Behind a servo motor's tachometer lies a room for its wires and the shaft's nut. This piece encloses that room and carries the encoder's adapter. Depths are from its front face, on the shaft axis.

- In front: a round neck, 130 outside, with a spigot 123.92 x 6 that carries a 2 mm O-ring.
- Behind, at depth 41: the adapter's flat disc, 122 across, with a spigot 93.92 in diameter. A 2 mm O-ring of 117 mean diameter must seal this joint.
- Four M5 screws on a 106 circle, at 45, 135, 225 and 315° from the top, run from the adapter through this piece into the neck and clamp all three. A sealing washer under each head, on the adapter's disc, keeps mist out of the screw holes.
- Wires loop out to radius 55 just behind the neck.
- Coolant mist outside, and knocks in handling.
- 3,000 a year.

A thin round cup with a pierced floor suits pressure die casting in A380; only the two registers, the screw holes and the O-ring groove are machined. The side wall is about 3 mm and tapers outside for release. Its inside radius of about 60 clears the wires by 5 mm.

The front register is 124, bored a little deeper than the 6 mm spigot so that the faces meet first. The lip outside starts at 130 to match the neck, then steps down to 127.5.

The floor is 5 mm because it takes the screws' clamping force and also holds the O-ring. The groove is 1.6 deep, so the cord is squeezed by 0.4 and 3.4 mm of floor remains. It runs outside the screw holes with 1.4 mm of land between, and still lies under the adapter's disc. The 94 hole centres the adapter.

The part in FreeCAD (millimetres):

```python
"""Drum."""

import math
import FreeCAD as App
import Part
from FreeCAD import Vector

LEAD = 0.5  # how much deeper the front register is than the neck's spigot
CLEAR = {2.5: 2.7, 3: 3.4, 4: 4.5, 5: 5.5, 6: 6.6, 10: 11}
CAST_DRAFT = 1.5
O_GROOVE_W = 2.7
O_GROOVE_DEEP = 1.6
REGISTER_D = 124
NECK_D = 130
NECK_SPIGOT_L = 6
LID_PCD = 106
LID_SCREW = 5
DRUM_L, DRUM_LIP_L, DRUM_STEP_END, DRUM_D, DRUM_END_D, DRUM_EDGE = 41, 5.5, 8.5, 127.5, 126.5, 1.5
DRUM_WALL, DRUM_FLOOR, DRUM_HOLE, DRUM_SEAL_D = 3, 5, 94, 117


def tan(degrees):
    return math.tan(math.radians(degrees))


def clock(radius, angle):
    return radius * math.sin(math.radians(angle)), radius * math.cos(math.radians(angle))


def on_circle(pcd, angles):
    return [clock(pcd / 2, angle) for angle in angles]


def half_section(*points):
    """A closed outline through (x, z) or (x, z, corner radius)."""
    corners = [Vector(p[0], 0, p[1]) for p in points]
    stops = []
    for i, point in enumerate(points):
        corner = corners[i]
        if len(point) == 2:
            stops.append([corner])
            continue
        radius = point[2]
        before = (corners[i - 1] - corner).normalize()
        after = (corners[(i + 1) % len(corners)] - corner).normalize()
        half = before.getAngle(after) / 2
        setback = radius / math.tan(half)
        middle = (before + after).normalize() * (radius / math.sin(half) - radius)
        stops.append([corner + before * setback, corner + middle, corner + after * setback])
    edges = []
    for i, stop in enumerate(stops):
        edges.append(Part.LineSegment(stops[i - 1][-1], stop[0]).toShape())
        if len(stop) == 3:
            edges.append(Part.Arc(*stop).toShape())
    return Part.Face(Part.Wire(edges))


DIAGONALS = (45, 135, 225, 315)
LID_HOLES = on_circle(LID_PCD, DIAGONALS)


def drum_outlines():
    lip, inside, floor = NECK_D / 2, DRUM_D / 2 - DRUM_WALL, DRUM_L - DRUM_FLOOR
    outside = [(lip, 0), (lip - DRUM_LIP_L * tan(CAST_DRAFT), DRUM_LIP_L), (DRUM_D / 2, DRUM_STEP_END), (DRUM_END_D / 2, DRUM_L, DRUM_EDGE)]
    hole = [(DRUM_HOLE / 2 + 0.3, DRUM_L), (DRUM_HOLE / 2, DRUM_L - 0.8), (DRUM_HOLE / 2, floor)]
    room = [(inside - 0.8, floor, 1.5), (inside, NECK_SPIGOT_L + LEAD)]
    register = [(REGISTER_D / 2, NECK_SPIGOT_L + LEAD), (REGISTER_D / 2, 1.2), (REGISTER_D / 2 + 0.4, 0)]
    return outside, hole, room, register


section = half_section(*[point for run in drum_outlines() for point in run])
drum = section.revolve(Vector(0, 0, 0), Vector(0, 0, 1), 360)

for x, y in LID_HOLES:
    drum = drum.cut(Part.makeCylinder(CLEAR[LID_SCREW] / 2, DRUM_L + 2, Vector(x, y, -1)))

# the O-ring runs outside the screws
groove_base = Vector(0, 0, DRUM_L - O_GROOVE_DEEP)
groove = Part.makeCylinder((DRUM_SEAL_D + O_GROOVE_W) / 2, O_GROOVE_DEEP, groove_base)
groove = groove.cut(Part.makeCylinder((DRUM_SEAL_D - O_GROOVE_W) / 2, O_GROOVE_DEEP, groove_base))
drum = drum.cut(groove)

result = drum
Part.show(result)
```
